- Carries one finger of a two-jaw air gripper and slides 8.3 mm inward to grip.
- Positions are with the jaw open: x from the gripper's centre, y forward from the slot's floor, z from the jaw line.
- Slot: 20.5 wide and 10 deep inside, then a neck 13.58 wide.
- Drive: a plunger at x 22 rises 10 mm. Its tooth, 5.92 wide, leans outward 39.7° from vertical, crosses x 22 at z −5 and reaches y 3.2. It enters from below after the jaw is in.
- Finger: face at y 22.2; M5 screws at x 26.8 and 42.8, with 8 h7 bushings 3 deep.
- A fixed plate, 10.9 to each side of centre, has its underside at y 20; the jaw passes beneath it.
- Load: 400 N along x, 10 mm in front of the face.
- Greased, among chips. It may not cross the centre, nor pass x 55. 400 a year.

The finger's force acts about 30 mm in front of the tooth and tries to cock the jaw, so the jaw needs length. At 40.5 mm it stops 0.5 mm from the centre when shut and ends at x 49.3 when open.

The tooth slides in the jaw's groove under load, so the jaw is 42CrMo4, milled, hardened, ground and nickel plated. Reliefs 0.4 mm deep at the neck's roots let the grinding wheel run out. The neck is 13.5 mm and the foot 9.92 mm thick, each with 0.08 mm of play before the jaw is plated and the slot anodised, and about 0.04 mm after.

The groove in the back is 6 mm wide at the tooth's slant, and 5.5 mm deep to leave room for grease beyond the tooth. Its lower lip is cut at 45°, so the rising tooth finds its way in. A hole from a recess in the outer end, tapped for a plug, brings fresh grease to it. The inner 11 mm of the jaw is 2.4 mm lower than the finger pad and clears the plate by 0.2 mm.

The part in build123d (millimetres):

```python
"""Right jaw.

Its origin is the middle of the back edge of its inner end, which lies at x 8.8, y 0.04 and z 0 of the open gripper.
The front looks to -Y, so the brief's y counts negative here.
"""

from math import atan2, cos, degrees, radians, tan
from typing import NamedTuple
from build123d import *

class Drilling(NamedTuple):
    """A drilled hole; its first `length` is tapped (with a pitch) or reamed (without) to `size`."""

    drill: float
    deep: float
    size: float = 0
    length: float = 0
    pitch: float = 0
    mouth: float = 0  # diameter of the 90 degree countersink


DRILL_POINT = 140
EDGE = 0.5  # margin for picking the edges of the back
FINE_EDGE = 0.3  # chamfer on the jaw's edges and on the bushing seats
NICKEL_ROOM = 0.01
OVERALL = 37.2
JAW_STROKE = 8.3
STROKE = 10
WEDGE = degrees(atan2(JAW_STROKE, STROKE))
PLAY = 0.08  # of the flat sliding fits before coating; the coats leave 0.035 or more
PAD_WIDE, FOOT_WIDE = 13.5, 20
SLOT_FLOOR, SLOT_DEEP = 15, 10
ROD_X = 22
GROOVE_WIDE, GROOVE_DEEP, GROOVE_LAND, ROOT_RADIUS = 6, 5.5, 0.5, 0.5
GROOVE_LEAD = 1
JAW_LONG = 40.5
JAW_X, JAW_Y = 0.5 + JAW_STROKE, -SLOT_FLOOR - PLAY / 2
JAW_HIGH, FOOT_THICK = OVERALL + JAW_Y, SLOT_DEEP - PLAY
PAD_LONG, PAD_STEP = 29.5, 2.4
UNDERCUT_WIDE, UNDERCUT_DEEP = 1, 0.4
FINGER_END, FINGER_PITCH = 6.5, 16
BUSH_D, BUSH_DEEP = 8 + NICKEL_ROOM, 3  # H7 seats for the fingers' 8 h7 positioning bushings
FINGER_TAP = Drilling(4.2, 9.5, 5, 10 - BUSH_DEEP, 0.8, 5.4)
FINGER_TAPS = [(JAW_LONG - FINGER_END - k * FINGER_PITCH, BUSH_DEEP - JAW_HIGH, 0) for k in (0, 1)]
RECESS_WIDE, RECESS_Y = 10, -5.5
RECESS_DEEP = 10
GROOVE_X = ROD_X - JAW_X + JAW_STROKE / 2  # where the wedge groove crosses the jaw line
JAW_GREASE = Drilling(3.3, 11, 4, 5.5, 0.7, 4.4)
JAW_GREASE_AT = (JAW_LONG - RECESS_DEEP, RECESS_Y, 0)
RIGHT = (1, 0, 0)
FRONT = (0, -1, 0)


def on_face(at, looks, sunk=0):
    """A place on a face, or sunk below it, with z out of the face."""
    return Plane(at, z_dir=looks).offset(-sunk).location


def front_plane(y):
    """A plane at y that looks to the front; its sketch axes are x and z."""
    return Plane.XZ.offset(-y)


def drill(hole, places, looks):
    """Cuts a Drilling at each of the places into the part that is being built."""
    r, wide = hole.drill / 2, (hole.size or hole.drill) / 2
    rim = max(hole.mouth / 2, wide)
    point = r / tan(radians(DRILL_POINT / 2))
    corners = [(0, 0), (rim, 0), (wide, wide - rim)]
    if hole.size:
        corners += [(wide, -hole.length), (r, -hole.length)]
    corners += [(r, -hole.deep), (0, -hole.deep - point)]
    with BuildPart(mode=Mode.PRIVATE) as tool:
        with BuildSketch(Plane.XZ):
            Polygon(*dict.fromkeys(corners), align=None)
        revolve(axis=Axis.Z)
    with Locations(*[on_face(at, looks) for at in places]):
        add(tool.part, mode=Mode.SUBTRACT)


def counterbore(d, deep, places, looks, edge=FINE_EDGE):
    """Cuts a flat-bottomed seat with a chamfered mouth at each of the places."""
    hanging = (Align.CENTER, Align.CENTER, Align.MAX)
    with Locations(*[on_face(at, looks) for at in places]):
        Cylinder(d / 2, deep, align=hanging, mode=Mode.SUBTRACT)
        Cone(d / 2, d / 2 + edge, edge, align=hanging, mode=Mode.SUBTRACT)


def groove_flank(side):
    """The outer (1) or inner (-1) flank of the wedge groove as (x, z).

    The outer one's sharp end is cut back at 45 degrees as the lead-in, the inner one's to a narrow land.
    """
    slope, middle = tan(radians(WEDGE)), GROOVE_WIDE / 2 / cos(radians(WEDGE))
    end, beyond = (GROOVE_LEAD if side > 0 else GROOVE_LAND) - FOOT_WIDE / 2, FOOT_WIDE / 2 + 1
    lip, flare = middle + slope * end, beyond + end if side > 0 else 0
    flank = [(lip + flare, -beyond), (lip, end), (middle + slope * beyond, beyond)]
    return [(GROOVE_X + side * x, side * z) for x, z in flank]


# The wedge groove, with round roots and room for grease beyond the tooth
with BuildPart(mode=Mode.PRIVATE) as groove:
    with BuildSketch(Plane.XZ):
        Polygon(*groove_flank(1), *groove_flank(-1), align=None)
    extrude(amount=GROOVE_DEEP)
    fillet(groove.edges().group_by(Axis.Y)[0].filter_by(Axis.X, reverse=True), ROOT_RADIUS)
with BuildPart() as jaw:
    with BuildSketch(Plane.YZ):
        Rectangle(FOOT_THICK, FOOT_WIDE, align=(Align.MAX, Align.CENTER))
        Rectangle(JAW_HIGH, PAD_WIDE, align=(Align.MAX, Align.CENTER))
    extrude(amount=JAW_LONG)
    # The tail is lower than the pad and runs under the fixed plate
    with BuildSketch(front_plane(PAD_STEP - JAW_HIGH)):
        Rectangle(JAW_LONG - PAD_LONG, FOOT_WIDE, align=(Align.MIN, Align.CENTER))
    extrude(amount=PAD_STEP, mode=Mode.SUBTRACT)
    fillet(jaw.edges().filter_by(Axis.Z).group_by(Axis.X)[1].sort_by(Axis.Y)[-1], ROOT_RADIUS)
    # Recess in the outer end
    with BuildSketch(Plane.YZ.offset(JAW_LONG)):
        SlotCenterToCenter(-2 * RECESS_Y, RECESS_WIDE)
    extrude(amount=-RECESS_DEEP, mode=Mode.SUBTRACT)
    floor = jaw.faces().filter_by(Plane.YZ).sort_by(Axis.X)[-2]
    fillet(floor.edges().sort_by(Axis.Y)[:-1], ROOT_RADIUS)
    add(groove.part, mode=Mode.SUBTRACT)
    # Chamfers round the pad, the back and the outer end, and along the flanges
    flanges = jaw.edges().filter_by(Axis.X).filter_by_position(Axis.Y, -SLOT_DEEP, PLAY - FOOT_THICK).sort_by(Axis.Z)
    pad, end = jaw.faces().sort_by(Axis.Y)[0], jaw.faces().sort_by(Axis.X)[-1]
    back = jaw.edges().group_by(Axis.Y)[-1]
    back = [e for e in back if abs(e.center().Z) > RECESS_WIDE / 2 + EDGE or e.center().X < JAW_GREASE_AT[0] - EDGE]
    chamfer({*pad.edges(), *end.edges(), *back, flanges[0], flanges[-1]}, FINE_EDGE)
    # Grinding reliefs at the neck's roots
    with BuildSketch(Plane.YZ):
        with Locations((-FOOT_THICK - UNDERCUT_WIDE / 2, 0)), GridLocations(0, PAD_WIDE, 1, 2):
            Rectangle(UNDERCUT_WIDE, 2 * UNDERCUT_DEEP)
    extrude(amount=JAW_LONG, mode=Mode.SUBTRACT)
    # Grease hole to the wedge groove
    drill(JAW_GREASE, [JAW_GREASE_AT], RIGHT)
    # Finger holes
    counterbore(BUSH_D, BUSH_DEEP, [(x, -JAW_HIGH, z) for x, _, z in FINGER_TAPS], FRONT)
    drill(FINGER_TAP, FINGER_TAPS, FRONT)

result = jaw.part
```
